Nothing should be poked through the upright seam of a feeder drive's sheet guard, because parts at 250 V lie behind it. The guard is a split steel band with an outside radius of 145.4 mm; its ends stand 5.6 mm apart as it is rolled, are spread 2.5 mm further when it is fitted on its slightly larger base, and must spring wide open when it is taken off. Two clamp housings beside the seam leave the height from 20 to 107 mm above the guard's lower edge free for a closing piece, of which 300 a year are needed for dry rooms at 0 to 40 °C.

A closing piece fixed to both ends would stop the guard from opening, so this one is glued to one end only and the other slides under it. It is moulded in chloroprene, 5 mm thick, to an inside radius of 120 mm; glued on, it opens to the guard's 145.4 mm, as the model shows it, and its free edge presses on the sliding end. Cut from flat sheet, it would straighten beyond the glue, and that edge would stand 18² / (2 × 145.4) = 1.1 mm off.

- **Height:** 87 mm fills the room between the two clamp housings.
- **Width:** 25.4 mm round the curve. Of that, 7.4 mm lies on the glued end, 5.6 mm bridges the seam and 12.4 mm laps the sliding end.
- **Longer lap on the sliding side:** the base spreads the seam by 2.5 mm, and 12.4 − 2.5 = 9.9 mm still covers that end.

The strip is a plain rectangle with no holes or lips.

It doesn't shut the whole seam by itself. Between each of its ends and the clamp band that crosses the seam there, 2.5 mm stays open, and above the upper band another 4.5 mm, so a wire could be poked through. The bands' own slots, 1.3 mm wide, would let one in too, and so would the slotted fork that lines up the guard's ends in its top 10 mm.

So the guard's designer is asked for a backing strip of the guard's own 0.8 mm steel, spot-welded inside the end that carries the glue:

- **Width:** 25 mm. Of that, 8 mm lies on the glued end, 5.6 + 2.5 = 8.1 mm bridges the spread seam and 8.9 mm laps the sliding end, which stays free.
- **Upper end:** level with the guard's top edge. The backing strip takes the fork's place, and the fork's finger is spot-welded outside the glued end instead, where it still keeps the sliding end in line.
- **Lower end:** the base's rim slopes behind the seam, and the edge is cut to match, from 10.4 mm above the guard's lower edge on the glued side to 4.2 mm on the other. The guard is turned clockwise until this edge meets the rim, then clamped. A level edge at 10 mm would leave the lowest 2.5 mm of the lower band's slots open.

With it, steel stands behind the seam from the base's rim to the guard's top edge. The guard as drawn doesn't have it yet, and a wire can still be poked through to the parts at 250 V, so no guard should be made without it. The rubber strip keeps its size.

The model, in build123d:

```python
"""Seam strip. Shuts the guard's seam between the clamp housings; it is glued to one end of the guard, and the other slides under it.

Drawn as it lies on the guard (COVER in the names below), whose axis is z. The seam's middle is on +x, and the glued end lies clockwise of it, seen from above.
z = 0 is the strip's lower edge, 20 mm above the guard's.
"""

import math
from build123d import *

SPIGOT_R = 145
COVER_T = 0.8
COVER_GRIP = 0.4  # rolled this much tighter than the spigot
COVER_R = SPIGOT_R - COVER_GRIP + COVER_T
BAND_ZS = (71, 176)
BAND_W = 13
STRIP_FROM, STRIP_TO, STRIP_T, STRIP_GAP = -4, 6, 5, 2.5
STRIP_H = BAND_ZS[1] - BAND_ZS[0] - BAND_W - 2 * STRIP_GAP


def sin(angle):
    return math.sin(math.radians(angle))


def cos(angle):
    return math.cos(math.radians(angle))


def polar(radius, angle):
    return (radius * cos(angle), radius * sin(angle))


def sector(inner, outer, start, end):
    """Part of a ring, counter-clockwise from start to end."""
    with BuildSketch() as sketch:
        with BuildLine():
            CenterArc((0, 0), outer, start, end - start)
            Line(polar(outer, end), polar(inner, end))
            CenterArc((0, 0), inner, end, start - end)
            Line(polar(inner, start), polar(outer, start))
        make_face()
    return sketch.sketch


inner = COVER_R
thickness = STRIP_T
start = STRIP_FROM
end = STRIP_TO
height = STRIP_H

with BuildPart() as strip:
    extrude(sector(inner, inner + thickness, start, end), amount=height, dir=(0, 0, 1))

result = strip.part
```
